Each front rotor of a training quadcopter hangs on an arm that pupils will break and clubs will replace. Coordinates in mm from the craft's centre, nose toward -y, for the left side.

- The motor's axis is at (94, -69). It needs four M3 holes on a 16 mm circle, and its shaft screw, with a 5.6 mm head on the axis, should be reachable from below.
- The inner end is clamped between two plates, set apart to suit the arm, by M3 screws at (15, -39) and (14.5, -4). The upper plate ends at x = 21.
- The rear arm's root begins at y = 1.7.
- Thrust is 15 N upward; the motor should rise less than 0.5 mm.
- Three motor wires run along the top.
- One part should serve left and right: 4,000 a year.

The deflection limit sets the thickness. From the clamp's edge to the motor is 78 mm. In carbon-epoxy plate of 55 GPa, a bar 14 mm wide and 5 mm thick rises 0.3 mm under 15 N; 4 mm would give nearly 0.6. The parts list books this plate under phenolic laminate, so the order names the carbon.

Routing cuts the profile and all holes. The arm's length is laid along one of the plate's two fibre directions, since only there does it have 55 GPa. The root turns along the body's side to take both screws, 35 mm apart, which resist a sideways blow at the motor. It ends at y = 1.5, just short of the rear arm.

Nearer the motor the moment falls, so a waist of 11.6 mm is enough: 13 MPa against 20 at the clamp. Its edges are bevelled 0.7 mm. The pad widens to 24.6 mm round the motor's screws, with a 7 mm hole below the shaft. The root holes have a lead-in on both faces, so the arm works either way up.

The model, in build123d:

```python
"""Front arm, left side. The origin is on the motor's axis at the arm's underside; x runs outward along the arm, y toward the tail."""

import math
from build123d import *

LEAD_IN = 0.3
ARM_T = 5
M3_CLEAR = 3.2
FRONT_POST = (14.5, -4)
FRONT_BOLT = (15, -39)
FRONT_MOTOR = (94, -69)
FRONT_SWEEP = -20
ARM_HALF, WAIST_HALF, WAIST_FROM, WAIST_TO, WAIST_BEVEL = 7, 5.8, -41.5, -22.5, 0.7
BEVEL_OFF, BEVEL_INSET = 0.5, 1  # the bevel's tool runs this far off the waist, and stops this far from its ends
ARM_FLANK = [(WAIST_FROM - 1.5, ARM_HALF, 0.8), (WAIST_FROM, WAIST_HALF, 1.2), (WAIST_TO, WAIST_HALF, 1.2), (WAIST_TO + 1.5, ARM_HALF + 0.4, 0.8),
             (-15, 8, 12), (-5, 12.3, 14), (10.5, 12.3, 4), (11, 6.5, 1.5), (16, 5, 2.5)]
ARM_SHAFT_HOLE, MOTOR_BOLT_CIRCLE = 7, 16  # standard 16 x 16 motor mount: four M3 holes, 16 apart across
ROOT_IN = 9
ROOT_OUT = 21
ROOT_SEAM = 1.5


def rounded(corners):
    """A face through corners (x, y, radius)."""
    if sum(a[0] * b[1] - b[0] * a[1] for a, b in zip(corners, corners[1:] + corners[:1])) < 0:
        corners = corners[::-1]
    with BuildSketch() as face:
        Polygon(*[c[:2] for c in corners], align=None)
        for x, y, r in corners:
            if r:
                fillet(face.vertices().sort_by_distance((x, y, 0))[0], r)
    return face.sketch


def on_arm(motor, sweep, x, y):
    """A place of the frame in the coordinates of that arm."""
    p = Vector(x - motor[0], y - motor[1]).rotate(Axis.Z, -sweep)
    return p.X, p.Y


def flank_y(motor, sweep, flank, x):
    """Where the arm's rear (1) or front (-1) flank crosses x."""
    return motor[1] + (x - motor[0]) * math.tan(math.radians(sweep)) + flank * ARM_HALF / math.cos(math.radians(sweep))


FRONT_ARM = (FRONT_MOTOR, FRONT_SWEEP)
FRONT_ROOT = [(ROOT_OUT, flank_y(*FRONT_ARM, 1, ROOT_OUT), 8), (ROOT_OUT, ROOT_SEAM, 1), (ROOT_IN, ROOT_SEAM, 2), (ROOT_IN, flank_y(*FRONT_ARM, -1, ROOT_IN), 3)]
MOTOR_BOLTS = [(sx * MOTOR_BOLT_CIRCLE / 8 ** 0.5, sy * MOTOR_BOLT_CIRCLE / 8 ** 0.5) for sx in (1, -1) for sy in (1, -1)]
FRONT_ROOT_HOLES = [on_arm(*FRONT_ARM, *p) for p in (FRONT_BOLT, FRONT_POST)]
FRONT_ARM_HOLES = {M3_CLEAR: MOTOR_BOLTS + FRONT_ROOT_HOLES, ARM_SHAFT_HOLE: [(0, 0)]}


def arm_outline(arm, root):
    return rounded([(x, -y, r) for x, y, r in ARM_FLANK] + ARM_FLANK[::-1] + [(*on_arm(*arm, x, y), r) for x, y, r in root])


arm = FRONT_ARM
root = FRONT_ROOT
holes = FRONT_ARM_HOLES
root_holes = FRONT_ROOT_HOLES

run = WAIST_TO - WAIST_FROM - 2 * BEVEL_INSET
with BuildPart() as plate:
    extrude(arm_outline(arm, root), ARM_T)
    for d, places in holes.items():
        with Locations(*places):
            Hole(d / 2)
    for face, inward in ((0, 1), (ARM_T, -1)):
        with Locations(*[Plane((x, y, face), z_dir=(0, 0, -inward)) for x, y in root_holes]):
            CounterSinkHole(M3_CLEAR / 2, M3_CLEAR / 2 + LEAD_IN, counter_sink_angle=90)
        for flank in (1, -1):
            for depth in (0, WAIST_BEVEL + BEVEL_OFF / 2):
                with BuildSketch(Plane.XY.offset(face + inward * depth)):
                    with Locations(((WAIST_FROM + WAIST_TO) / 2, flank * (WAIST_HALF + BEVEL_OFF))):
                        SlotCenterToCenter(run, 2 * (WAIST_BEVEL + BEVEL_OFF - depth))
            loft(ruled=True, mode=Mode.SUBTRACT)

result = plate.part
```
